A small tracked robot runs each track over two equal toothed pulleys, 400 mm apart. Design the pulley. Distances are from the hub's mounting face, outward from the hull.

- Hub: a 64 mm spigot and six M4 threads on radius 36.5 mm.
- Track: T10 belt, 132 teeth, 45 mm wide, lying from 24 mm inboard to 21 mm outboard.
- Outer flange: a separate plate, taken off to change the track, with six 3.2 mm holes on radius 73.5 mm.
- Hull side 44 mm inboard; tyre 26 mm outboard.
- Up to 22 N m passes between hub and track.
- Mud, water and grit.
- 160 a year.

Two equal pulleys share what the straight runs leave: 132 - 2 x 40 = 52 teeth each. The pitch radius is then 82.8 mm, and 22 N m pulls the belt with 266 N.

Teeth, web, ribs and inner flange come as one piece from the nylon powder printer, without a mould or a gear cutter. The 5 mm web sits on the hub's face, where six screws each take 22/(6 x 0.0365) = 100 N. Twelve 2 mm ribs run from the web out to both edges of the thin toothed rim, because the web meets it only near the middle. Twelve 21 mm holes lighten the web.

The inner flange, 172 mm across, is printed on. The outer side stays open so that the belt can slide on. Six bosses there take tapping screws for the loose flange. The flanges stand 46 mm apart, which gives the belt 0.5 mm of play a side.

CAD program (FreeCAD, mm):

```python
"""Pulley. Z runs outward along the axle from the hull's side; the hub's mounting face is at z = 44."""

import math
import FreeCAD as App
import Part
from FreeCAD import Vector

Z = Vector(0, 0, 1)


def ring(radius, angles, z=0):
    """Points on a bolt circle about Z."""
    return [Vector(radius * math.cos(math.radians(a)), radius * math.sin(math.radians(a)), z) for a in angles]


def figure(points):
    """A closed face through corners."""
    return Part.Face(Part.makePolygon(points + points[:1]))


def turned(*points):
    """Revolves an outline of corners (r, z) about Z."""
    return figure([Vector(r, 0, z) for r, z in points]).revolve(Vector(0, 0, 0), Z, 360)


def drilled(points, d, depth):
    """Plain holes of the given depth, down from each point."""
    return [Part.makeCylinder(d / 2, depth, p, -Z) for p in points]


CLEAR = {2: 2.4, 2.5: 2.9, 3: 3.4, 4: 4.5, 5: 5.5, 6: 6.6}
HUB_D = 62
PULLEY_SCREWS = ring(36.5, range(0, 360, 60), 49)
BELT_PITCH = 10
PULLEY_TEETH = 52
TRACK_IN = 20
TRACK_W = 45
PITCH_R = PULLEY_TEETH * BELT_PITCH / math.tau
PULLEY_R, PULLEY_FACE = 86, TRACK_IN + TRACK_W + 0.5
PULLEY_FLANGE_SCREWS = ring(73.5, range(15, 360, 60), PULLEY_FACE)

tip, z0, z1 = PITCH_R - 0.93, TRACK_IN - 0.5, PULLEY_FACE
gap = ((-3.3, tip), (-2.1, tip - 2.8), (2.1, tip - 2.8), (3.3, tip))
teeth = [ring(r, [math.degrees((k * BELT_PITCH + u) / PITCH_R)], z0)[0] for k in range(PULLEY_TEETH) for u, r in gap]

pulley = turned((HUB_D / 2 + 1.2, 44), (76, 44), (76, z0 - 2), (PULLEY_R, z0 - 2), (PULLEY_R, z0), (78, z0), (78, z1), (76, z1), (76, 49), (HUB_D / 2 + 1.2, 49))
belt_ring = figure(teeth).extrude(Z * (z1 - z0)).cut(Part.makeCylinder(154 / 2, z1 - z0, Vector(0, 0, z0)))
pulley = pulley.fuse(belt_ring).removeSplitter()

rib = figure([Vector(x, -1, z) for x, z in ((44, 44), (77, z0), (77, z1), (44, 49))]).extrude(Vector(0, 2, 0))
ribs = [rib.rotated(Vector(0, 0, 0), Z, angle) for angle in range(15, 360, 30)]
pulley = pulley.multiFuse(ribs).removeSplitter()

pulley = pulley.cut([Part.makeCylinder(21 / 2, 5, p) for p in ring(61, range(0, 360, 30), 44)])
pulley = pulley.cut(drilled(PULLEY_SCREWS, CLEAR[4], 5))

bosses = [Part.makeCylinder(7 / 2, z1 - 49, Vector(p.x, p.y, 49)) for p in PULLEY_FLANGE_SCREWS]
pulley = pulley.multiFuse(bosses).removeSplitter()
pulley = pulley.cut(drilled(PULLEY_FLANGE_SCREWS, 2.4, 10))

result = pulley
Part.show(result)
```
